Please design the arm that holds one quadcopter rotor. Datum: rotor axis; u toward the body, v to the left of it, seen from above; mm.

- Motor on top, base 38 across: four M4 on a 30 circle, at 45° to u. A 5.7 screw head hangs 1.2 below its centre.
- Two body plates grip the root from u = 228 inward, with M4 at (237.2, -2.8) and M3 at (239.2, 7.1).
- Aircraft centre: (267.8, -14.8). Its lengthwise line runs at 127° to u; the opposite arm lies beyond. A 12 x 44 spacer, its corners rounded to 2, lies along that line, centred, as thick as the arm.
- Keep clear of a 5.7 screw head at (246.5, -11.8), and of a 15 mm payload strap that runs out sideways between the plates, level with the aircraft's centre.
- Braces on top: M3 at u = 98 and 106, v = ±10.
- Three 3 mm wires lie along the top.

The rotor lifts 54 N. Weight matters. Outdoors. 600 a year, plus 600 of the opposite hand.

The arm is a cantilever with 54 N at its tip, so stiffness for weight decides. I rout it from 8 mm 7075-T6 plate and anodise it black.

Width follows the moment, from 14.2 mm at the neck to 19.2 mm at the root. A 30 mm square pad carries the motor, with an 11 mm opening for the hanging screw head. A 28 mm wide lug leaves 2.4 mm outside the brace holes.

Seven pockets, 24.5 x 10 mm and 6 mm deep, save about 28 g. They are in the underside, so the wires keep a flat top. Ribs of 2.5 mm between them resist twist. At the last pocket, u = 207, the stress is 54 x 207 x 4.7/515 = 102 MPa, about a fifth of yield. The tip rises about 6 mm.

The root is cut to butt against the spacer and the centre line with 0.1 mm of play, and notched round the screw head.

The part in FreeCAD (millimetres):

```python
"""Arm. x is u, y is v, and z = 0 is the underside.

The frame's coordinates run from the aircraft's centre: y along its lengthwise line, x square to it, both positive toward the rotor.
"""

import math
import FreeCAD as App
import Part
from FreeCAD import Vector

MOTOR_X, MOTOR_Y = 205, 173
ARM_ANGLE = 37  # from the frame's x axis
CORNERS = [(-1, 1), (1, 1), (1, -1), (-1, -1)]  # signs of the four quadrants
ARM_T = 8
HOLE_M3 = 3.2
HOLE_M4 = 4.2
MID_POST = (9.7, 34.7)
ARM_SCREW = (17.3, 28)  # M4 through the body plates
KEY_W = 12
KEY_L = 44
KEY_R = 2
ROOT_PLAY = 0.1
NECK_U, NECK_W, ROOT_U, ROOT_W = 24, 14.2, 230, 19.2
PAD_W, PAD_R = 30, 3
MOTOR_PCD, SHAFT_OPENING = 30, 11  # standard four M4 on a 30 mm circle
BRACE_US, BRACE_V = (98, 106), 10
LUG_US, LUG_W = (88.5, 95, 110, 116), 28
POCKETS, POCKET_U, POCKET_PITCH = 7, 24, 27  # in the underside, with ribs between them against twist
POCKET_L, POCKET_W, POCKET_DEPTH, POCKET_R = 24.5, 10, 6, 3.2
ROOT_FRONT, ROOT_TAIL, ROOT_NOTCH = (14.5, 42), (11.6, 8), (11.6, 19.2)  # in the frame's coordinates
COS, SIN = math.cos(math.radians(ARM_ANGLE)), math.sin(math.radians(ARM_ANGLE))


def to_arm(x, y):
    """Arm coordinates of a point of the frame."""
    return (MOTOR_X - x) * COS + (MOTOR_Y - y) * SIN, (MOTOR_X - x) * SIN - (MOTOR_Y - y) * COS


def arm_half(u):
    return (NECK_W + (ROOT_W - NECK_W) * (u - NECK_U) / (ROOT_U - NECK_U)) / 2


def four(x, y):
    return [(sx * x, sy * y) for sx, sy in CORNERS]


def flip_y(corners):
    return [(x, -y, r) for x, y, r in reversed(corners)]


def profile(corners):
    """A face through corners (x, y, radius)."""
    points = [Vector(x, y, 0) for x, y, r in corners]
    arcs = []
    for i, (x, y, r) in enumerate(corners):
        p = points[i]
        back = (points[i - 1] - p).normalize()
        ahead = (points[(i + 1) % len(points)] - p).normalize()
        half = back.getAngle(ahead) / 2
        reach = r / math.tan(half)
        middle = p + (back + ahead).normalize() * (r / math.sin(half) - r)
        arcs.append((p + back * reach, middle, p + ahead * reach))
    edges = []
    for i, (start, middle, end) in enumerate(arcs):
        edges.append(Part.LineSegment(arcs[i - 1][2], start).toShape())
        edges.append(Part.Arc(start, middle, end).toShape())
    return Part.Face(Part.Wire(edges))


def hole(x, y, diameter):
    return Part.makeCylinder(diameter / 2, ARM_T, Vector(x, y, 0))


MOTOR_HOLES = four(MOTOR_PCD / 2 / math.sqrt(2), MOTOR_PCD / 2 / math.sqrt(2))
POCKET_US = [POCKET_U + POCKET_L / 2 + k * POCKET_PITCH for k in range(POCKETS)]


def arm_pockets():
    return [
        profile([(u + x, y, POCKET_R) for x, y in four(POCKET_L / 2, POCKET_W / 2)]).extrude(Vector(0, 0, POCKET_DEPTH))
        for u in POCKET_US
    ]


lug = [(LUG_US[0], arm_half(LUG_US[0]), 2), (LUG_US[1], LUG_W / 2, 4), (LUG_US[2], LUG_W / 2, 3), (LUG_US[3], arm_half(LUG_US[3]), 2)]
side = [(-PAD_W / 2, PAD_W / 2, PAD_R), (PAD_W / 2, PAD_W / 2, PAD_R), (NECK_U, NECK_W / 2, 8), *lug]
key_x, key_y = KEY_W / 2 + ROOT_PLAY, KEY_L / 2 + ROOT_PLAY
root = [(ROOT_PLAY, ROOT_FRONT[1], 1), (ROOT_PLAY, key_y, 1), (key_x, key_y, KEY_R), (key_x, ROOT_TAIL[1], 1), (*ROOT_TAIL, 1), (*ROOT_NOTCH, 2)]
heel = (MOTOR_Y - ROOT_NOTCH[1] - ROOT_W / 2 * COS) / SIN  # where the rear edge meets the notch for the screw head

arm = profile([*side, (to_arm(*ROOT_FRONT)[0], ROOT_W / 2, 2), *[(*to_arm(x, y), r) for x, y, r in root], (heel, -ROOT_W / 2, 2), *flip_y(side)]).extrude(Vector(0, 0, ARM_T))
holes = [hole(0, 0, SHAFT_OPENING)]
holes += [hole(u, v, HOLE_M4) for u, v in [*MOTOR_HOLES, to_arm(*ARM_SCREW)]]
holes += [hole(u, v, HOLE_M3) for u, v in [*[(u, v) for u in BRACE_US for v in (BRACE_V, -BRACE_V)], to_arm(*MID_POST)]]
arm = arm.cut(holes + arm_pockets())

result = arm
Part.show(result)
```
